Design the removable back of a fraction collector's tower, which holds the signal sockets and lets a 50 W supply cool; removing it must disturb no mains wire. With x from the middle and z from the bench, it lies between side plates 346 mm apart on flat seats from z 9 to 242, with M3 threads at x ±50 and ±150, z 14.5 and 236.5, and at (107, 48), and it carries a splash plate threaded M3 at x ±160, z 90 and 186. At z 36 come a fixed mains inlet with a 51.5 x 31 mm bezel at x 139, a DE-9 socket (shell 19.3 x 10.7, posts 25 apart) at x -80, sockets threaded 12 mm at x -42 and 10 mm at x -14, and the supply behind x 55.5; a self-clinching M4 earth stud, which needs a 4 mm hole, is pressed into the back itself at (4, 47), and the yearly need is 300.

The seats all lie in one plane, so a flat 1.5 mm aluminium sheet is enough and laser cutting finishes its shape. It measures 345.4 x 233 mm. That leaves 0.3 mm to each side plate and keeps the sheet on the flat seats, off the bends beyond them.

The mains inlet stays on its own support. I cut a 53 x 32.5 mm window round its bezel, 0.75 mm larger on every side, so the cover lifts away over it.

The DE-9 cut-out is 20.5 x 11.6 mm. One slot 3.1 mm wide runs across it and takes both posts at its ends. The round sockets get holes of 12.2 and 10.2 mm.

For cooling, nine upright slots of 24 x 3 mm sit behind the supply at z 36, and two more groups of nine at z 212. The upper groups vent the top of the tower; there is no fan.

The part in CadQuery (millimetres):

```python
"""Rear cover."""

import cadquery as cq

CLEAR = {3: 3.4}
INNER = 173  # half the width between the cheeks
SKIN = 1.5  # the housing's sheet, and its inside bend radius
KNEE_Z = 212
TOP_Z = 245
BOTTOM_Z = 6
EDGE_GAP = 0.3
SHEET_HALF = INNER - EDGE_GAP  # every sheet stays clear of the cheeks, for the coats and the bends' tolerance
BACK_SCREWS_X, BACK_SCREW_IN = (-150, -50, 50, 150), 8.5
BACK_LOW = [(x, BOTTOM_Z + BACK_SCREW_IN) for x in BACK_SCREWS_X] + [(107, 48)]  # the last holds the inlet's tab
BACK_HIGH = [(x, TOP_Z - BACK_SCREW_IN) for x in BACK_SCREWS_X]
VENT_W, VENT_L, VENT_PITCH = 3, 24, 9
SPLASH_SCREWS = [(x, z) for x in (-160, 160) for z in (90, 186)]
SUPPLY_AT = (55.5, 46.5)
SOCKET_Z = 36
INLET_X = 139
INLET_BEZEL = (51.5, 31)
INLET_WINDOW = 0.75
SERIAL_X = -80
SERIAL_CUT = (20.5, 11.6)
SERIAL_HOLES = 25
SERIAL_BOLT = 3.1
DETECTOR_X, DETECTOR_HOLE = -42, 12.2  # GX12, two pins
PUMP_X, PUMP_HOLE = -14, 10.2  # M8 A, three female contacts
EARTH_STUD = (4, 10)
REAR_EARTH = (4, 47)


def rounded_plate(x, z, width, height, radius):
    return (
        cq.Workplane("XZ")
        .moveTo(x, z)
        .rect(width, height)
        .extrude(SKIN)
        .edges("|Y")
        .fillet(radius)
    )


vents = [
    (x + i * VENT_PITCH, z)
    for x, z in ((SUPPLY_AT[0], SOCKET_Z), (-SUPPLY_AT[0], KNEE_Z), (SUPPLY_AT[0], KNEE_Z))
    for i in range(-4, 5)
]

cover = (
    rounded_plate(0, (BOTTOM_Z + TOP_Z) / 2, 2 * SHEET_HALF, TOP_Z - BOTTOM_Z - 4 * SKIN, 1)
    .pushPoints(BACK_LOW + BACK_HIGH + SPLASH_SCREWS)
    .circle(CLEAR[3] / 2)
    .cutBlind(SKIN)
    .cut(rounded_plate(INLET_X, SOCKET_Z, *[side + 2 * INLET_WINDOW for side in INLET_BEZEL], 2))
    .cut(rounded_plate(SERIAL_X, SOCKET_Z, *SERIAL_CUT, 2))
    .pushPoints([(SERIAL_X, SOCKET_Z)])
    .slot2D(SERIAL_HOLES + SERIAL_BOLT, SERIAL_BOLT)
    .cutBlind(SKIN)
    .pushPoints([(DETECTOR_X, SOCKET_Z)])
    .circle(DETECTOR_HOLE / 2)
    .cutBlind(SKIN)
    .pushPoints([(PUMP_X, SOCKET_Z)])
    .circle(PUMP_HOLE / 2)
    .cutBlind(SKIN)
    .pushPoints([REAR_EARTH])
    .circle(EARTH_STUD[0] / 2)
    .cutBlind(SKIN)
    .pushPoints(vents)
    .slot2D(VENT_L, VENT_W, 90)
    .cutBlind(SKIN)
)

result = cover
```
